Six track rollers carry a 400 kg mower. Each turns on a fixed axle, which is what we need here: 900 a year.

Take the roller's middle as the datum. Two 6 mm frame plates stand with their inner faces 61.5 mm to either side, each with a 13 mm hole on the axis. Two sealed ball bearings, 20 × 47 × 14, sit in the roller with their outer faces 38 mm from the middle. A spacer ring fills the room between each bearing and the plate, less 0.2 mm a side, so that the set slips in after painting. The plates can be drawn in by that much.

Crossing a ridge, one roller may take 3.9 kN, shock included. On a side slope, add 0.9 kN along the axis, at the roller's rim, 63 mm out from it. Mud and water get everywhere, and a worn bearing must be replaceable in the field.

The inner rings must be clamped, or they would creep on the axle. So the middle is left at 25 mm, with a shoulder 24 mm out on each side for the ring to sit against. The 20 mm ends carry bearings and spacers.

The axle is 122.4 mm long, 0.1 short of the spacers' faces at each end. An M12 bolt through each plate therefore squeezes plate, spacer and inner ring together, not just the axle's end. The threads are 24 mm deep.

On the level, each bearing passes on 1,950 N, 30.5 mm from the plate: 59 N m. The side load at the rim tilts the roller with 57 N m, which the plates, 123 mm apart, take as 460 N more on one and less on the other. So the worse end carries 2,410 N, and the axle 74 N m. With the tapped hole, the 20 mm section has a modulus of about 730 mm³, so the bending stress is 101 MPa. A class 8.8 bolt, fully tightened, also pulls on that section with some 42 kN, over 231 mm²: 180 MPa. Together that is about 280 MPa, and cold-drawn C45 yields at 400 or so: it holds. The side load passes through the inner ring and spacer to the plate.

It is turned from bright bar at both ends and zinc plated.

The model, in CadQuery:

```python
"""Roller axle."""

import cadquery as cq

PITCH = {3: 0.5, 4: 0.7, 6: 1, 8: 1.25, 10: 1.5, 12: 1.75}
DROP_IN = 0.4  # what goes in between stiff welded faces is so much shorter than their gap, for their powder coat; its bolt draws them shut
ROLLER_HUB = 38
WHEEL_BORE = 20
WHEEL_BEARING_W = 14
BEAM_HALF = 61.5


def both_ends(half):
    """A section that is the same at both ends, from its upper half."""
    return half + [(d, -z) for d, z in half[::-1]]


AXLE_TAP, ROLLER_STACK_HALF = 24, BEAM_HALF - DROP_IN / 2


def tapped_end(d, z, deep):
    """A blind tapped hole in the end at z, with the drill's point."""
    core, floor = round(d - PITCH[d] + 0.01, 1), z - deep - 3 * PITCH[d]
    return [(d, z), (d, z - deep), (core, z - deep), (core, floor), (0, floor - 0.3 * core)]


def wheel_axle(half, hub):
    section = both_ends([(25, hub - WHEEL_BEARING_W), (WHEEL_BORE, hub - WHEEL_BEARING_W), (WHEEL_BORE, half - 1), (WHEEL_BORE - 2, half), *tapped_end(12, half, AXLE_TAP)])
    return (
        cq.Workplane("XZ")
        .polyline([(d / 2, z) for d, z in section])
        .close()
        .revolve(360, (0, 0), (0, 1))
    )


result = wheel_axle(ROLLER_STACK_HALF - 0.1, ROLLER_HUB)
```
